- Rotor shaft of a 200 W AGV motor; it also carries the gearbox's first pinion. Datum: the motor's mounting face, z rearward.
- Pinion: shank 10.02 x 16.5, its shoulder at z -51; 3 mm cross pin at -44.
- Lip seal for 16 mm, -38 to -31, with grease ahead of it.
- Front bearing, bore 17, -28 to -10.5; a 0.5 shim and circlip hold it from the front.
- Rotor, bore 16, 30 to 64. Sensor disc, bore 14, 79.5 to 83.5.
- Rear bearing, bore 12, 88 to 96.
- Brake hub, bore 8, 102 to 112: 2 mm key, circlip behind.
- Magnet holder at 138.4, with a 3 x 7 stem.
- 1.55 N m peak, 3,000 rpm, 344 N across the pinion at -61.8.
- 500 a year.

Everything threads on from one end or the other, so the diameters fall away from a 22 mm collar. The collar stops the front bearing on one side and the rotor on the other. Its size is that of the bright C45 bar.

The pinion's shank sits in a 10 mm bore, ground true to the bearing seats. The bore is blind, so grease can't pass the seal through the shaft. The 16 mm seal track is induction hardened, and the 17 mm bearing passes over it without touching.

The 344 N at the pinion bends the shaft by 344 x 42.6 = 14.7 N m at the front bearing. That gives about 31 MPa in the undercut beside it, which C45 takes easily.

Undercuts at the bearing and rotor shoulders let the wheel grind into the corner. At the rear the keyway, circlip groove and 3 mm stem hole follow the brake and magnet.

The part in CadQuery (millimetres):

```python
"""Motor shaft."""

import math
import cadquery as cq

SLIP = 0.03
K5 = 0.01
LEAD_IN = 0.5
RELIEF_W, RELIEF_DEPTH = 1.5, 0.25  # undercut at a ground shoulder
KEYWAY = {2: (1.2, 1), 5: (3, 2.3), 6: (3.5, 2.8)}  # DIN 6885 by width: depth in shaft, in hub
CIRCLIP = {8: (7.6, 0.9, 0.8, 3.2, 1.5, 1.8, 1.2), 17: (16.2, 1.1, 1, 3.8, 2.3, 3.3, 1.7)}  # DIN 471 by shaft: groove, its width, thickness, lug, back, gap, plier hole
B6001 = (12, 28, 8)
B3203 = (17, 40, 17.5)
INPUT_SEAL = (16, 30, 7)
LOCATING_SHIM = (17, 24, 0.5)  # DIN 988, picked to fill the room under the motor's front circlip, so that reversed thrust can't move the pinion
CENTRE_D = 4
NOSE_Z = -38
LOCATING_Z = -28
SEAL_Z, RETAINER_Z = NOSE_Z + INPUT_SEAL[2], LOCATING_Z + B3203[2]
MOTOR_SHAFT_START, INPUT_BORE, INPUT_BORE_L = -51, 10, 17.5  # the bore is blind, so no grease gets past the seal
PIN_D = 3
PIN_L = 14
PIN_Z = -44
FLANGE_T = 9
SHELL_L = 90
PLATE_T = 14
DRUM_L = 26
HOUSING_Z = FLANGE_T + SHELL_L
CAP_Z = HOUSING_Z + PLATE_T + DRUM_L
STATOR_Z = 32
ROTOR_BORE = 16
ROTOR_OVERHANG = 2
SHIELD_L = 11
BRAKE_FLOOR = 1
BRAKE_FLANGE = 3
BRAKE_BORE = 8
BRAKE_HUB_L = 10
BRAKE_Z = HOUSING_Z + BRAKE_FLOOR
BRAKE_HUB_Z = BRAKE_Z + BRAKE_FLANGE - 1
BOARD_T = 1.6
DISC = (14, 38, 4)
SHIELD_Z = HOUSING_Z - SHIELD_L
DISC_Z = SHIELD_Z - 8.5
LEDGE_Z = 9
HOLDER_L = 5
SENSOR_H, SENSOR_GAP = 1.75, 1.25  # the MT6701 reads across 0.5 to 2
HOLDER_Z = CAP_Z + LEDGE_Z - BOARD_T - SENSOR_H - SENSOR_GAP - HOLDER_L
STEM_D = 3
STEM_HOLE_L = 8
MOTOR_STEPS = [(INPUT_SEAL[0], SEAL_Z - LEAD_IN), (B3203[0] + K5, RETAINER_Z), (22, STATOR_Z - ROTOR_OVERHANG), (ROTOR_BORE - SLIP, DISC_Z),
               (DISC[0] - SLIP, SHIELD_Z), (B6001[0] + K5, BRAKE_HUB_Z), (BRAKE_BORE - SLIP, HOLDER_Z)]
BRAKE_KEY = (2, 8, BRAKE_HUB_Z + BRAKE_HUB_L / 2, BRAKE_BORE)
CIRCLIP_GROOVES = {B3203[0]: LOCATING_Z - LOCATING_SHIM[2] - CIRCLIP[B3203[0]][2], BRAKE_BORE: BRAKE_HUB_Z + BRAKE_HUB_L}  # by shaft diameter: where it begins


def stepped(start, steps, undercut=()):
    """Outer points of a stepped shaft, chamfered at each step; a low step is all chamfer. The steps numbered in undercut have a relief at their shoulder."""
    first, (last, end) = steps[0][0] / 2, steps[-1]
    points = [(first - LEAD_IN, start), (first, start + LEAD_IN)]
    for k, ((d, z), (next_d, _)) in enumerate(zip(steps, steps[1:])):
        small, large, away = min(d, next_d) / 2, max(d, next_d) / 2, RELIEF_W * (-1 if d < next_d else 1)
        root = [(small, z + away), (small - RELIEF_DEPTH, z + away), (small - RELIEF_DEPTH, z)] if k + (d > next_d) in undercut else [(small, z)]
        if large - small > 0.6:
            edge = [(large - 0.3, z), (large, z - math.copysign(0.3, away))]
        else:
            edge = [(large, z - math.copysign(LEAD_IN, away))]
        shoulder = root + edge
        points += shoulder if d < next_d else shoulder[::-1]
    return [*points, (last / 2, end - LEAD_IN), (last / 2 - LEAD_IN, end)]


def keyseat(key):
    """The room of a shaft's keyway, which faces +X."""
    width, length, middle, shaft_d = key
    floor = cq.Plane(origin=(shaft_d / 2 - KEYWAY[width][0], 0, middle), xDir=(0, 0, 1), normal=(1, 0, 0))
    return cq.Workplane(floor).slot2D(length, width).extrude(width)


def pin_hole(z):
    return cq.Workplane("YZ", origin=(0, 0, z)).circle(PIN_D / 2).extrude(PIN_L, both=True)


def groove(floor, start, end):
    """The room of a groove round the Z axis."""
    return cq.Workplane("XY", origin=(0, 0, start)).circle(floor / 2 + 3).circle(floor / 2).extrude(end - start)


SHAFT_GROOVES = [(CIRCLIP[d][0], z, z + CIRCLIP[d][1]) for d, z in CIRCLIP_GROOVES.items()]  # floor, flanks
INPUT_DRILL, INPUT_DRILL_L = 9.7, INPUT_BORE_L + 1.5


def motor_shaft_points():
    """Half section (radius, z) of the shaft with its input bore."""
    floor = MOTOR_SHAFT_START + INPUT_BORE_L
    return [(0, floor), (INPUT_BORE / 2, floor), (INPUT_BORE / 2, MOTOR_SHAFT_START + LEAD_IN), (INPUT_BORE / 2 + LEAD_IN, MOTOR_SHAFT_START),
            *stepped(MOTOR_SHAFT_START, MOTOR_STEPS, undercut=(1, 3, 5)), (0, HOLDER_Z)]


shaft = (
    cq.Workplane("XZ")
    .polyline(motor_shaft_points())
    .close()
    .revolve(360, (0, 0), (0, 1))
)
shaft = shaft.cut(cq.Workplane("XY", origin=(0, 0, MOTOR_SHAFT_START)).circle(INPUT_DRILL / 2).extrude(INPUT_DRILL_L))
shaft = shaft.faces(">Z").workplane(origin=(0, 0, 0)).cskHole(STEM_D, CENTRE_D, 60, depth=STEM_HOLE_L)  # 60 degree centre
for size in SHAFT_GROOVES:
    shaft = shaft.cut(groove(*size))
shaft = shaft.cut(pin_hole(PIN_Z)).cut(keyseat(BRAKE_KEY))

result = shaft
```
